We need 1,000 nuts a year for a hand screw press. The nut sits in the frame's ductile iron hub, about 48 mm across, in a 33 mm H6 bore that opens downwards and ends 55.5 mm up at a shoulder with a 28 mm hole. The hub's mouth has a 1 mm lead-in at 30°.

The steel screw has a right-hand square thread, 26 mm outside, 21 mm root, 8 mm lead, grooves 4.15 mm wide. With the press fully open, its full thread starts only 12 mm above the hub's lower face. Pressing pushes the nut up with 20 kN at worst and tries to turn it with 50 N m.

The platen's collar stops against the nut from below with up to 21 kN, and must not touch the hub. The collar has a raised ring 0.5 mm high, 26 mm across on top and 27 mm at its foot, with a flat outside it. Greased by hand; indoor use.

Phosphor bronze runs well on a greased steel screw, and a plain sleeve can be turned, bored and threaded from bar.

It is 56 mm long in a 55.5 mm seat, so it stands 0.5 mm proud and the collar meets it before the hub. Each end of the bore has a 3 mm chamfer. The lower one lets the collar's raised ring in, so the flat takes the stop.

With the press fully open about 41 mm of thread is still engaged, five turns or some 875 mm² of flank: 23 MPa at 20 kN. The bore is 21.4 mm and the thread 26.4 mm, 0.4 mm over the screw.

The outside is 33.07 mm h6, 0.038 to 0.07 mm tight in the hub. I estimate that it holds about 200 N m against the 50 asked. Both ends taper 15° over 2 mm to start the sleeve straight.

The part in FreeCAD (millimetres):

```python
"""Screw nut. Z = 0 is its lower end, 0.5 mm below the hub's lower face."""

from math import radians, tan
import FreeCAD as App
import Part
from FreeCAD import Vector

THREAD_D, ROOT_D, LEAD, GROOVE, THREAD_PLAY = 26, 21, 8, 4.15, 0.4
NUT_D, NUT_L, NUT_FIT, NUT_LEAD_IN = 33, 56, 0.07, 3
NUT_TAPER_L = 2
NUT_TAPER = 15


def thread_groove(inner, outer, z0, z1):
    """The square groove of a right-hand thread; it crosses +x at z0."""
    radius = (inner + outer) / 4
    profile = Part.makePolygon([
        Vector(inner / 2, 0, -GROOVE / 2),
        Vector(outer / 2, 0, -GROOVE / 2),
        Vector(outer / 2, 0, GROOVE / 2),
        Vector(inner / 2, 0, GROOVE / 2),
        Vector(inner / 2, 0, -GROOVE / 2),
    ])
    helix = Part.Wire(Part.makeLongHelix(LEAD, z1 - z0, radius, 0))
    return helix.makePipeShell([profile], True, True).translated(Vector(0, 0, z0))


bore, outside = ROOT_D + THREAD_PLAY, (NUT_D + NUT_FIT) / 2
end = outside - NUT_TAPER_L * tan(radians(NUT_TAPER))
section = Part.makePolygon([
    Vector(bore / 2 + NUT_LEAD_IN, 0, 0),
    Vector(end, 0, 0),
    Vector(outside, 0, NUT_TAPER_L),
    Vector(outside, 0, NUT_L - NUT_TAPER_L),
    Vector(end, 0, NUT_L),
    Vector(bore / 2 + NUT_LEAD_IN, 0, NUT_L),
    Vector(bore / 2, 0, NUT_L - NUT_LEAD_IN),
    Vector(bore / 2, 0, NUT_LEAD_IN),
    Vector(bore / 2 + NUT_LEAD_IN, 0, 0),
])
body = Part.Face(section).revolve(Vector(0, 0, 0), Vector(0, 0, 1), 360)
result = body.cut(thread_groove(bore - 1, THREAD_D + THREAD_PLAY, -LEAD, NUT_L + LEAD))
Part.show(result)
```
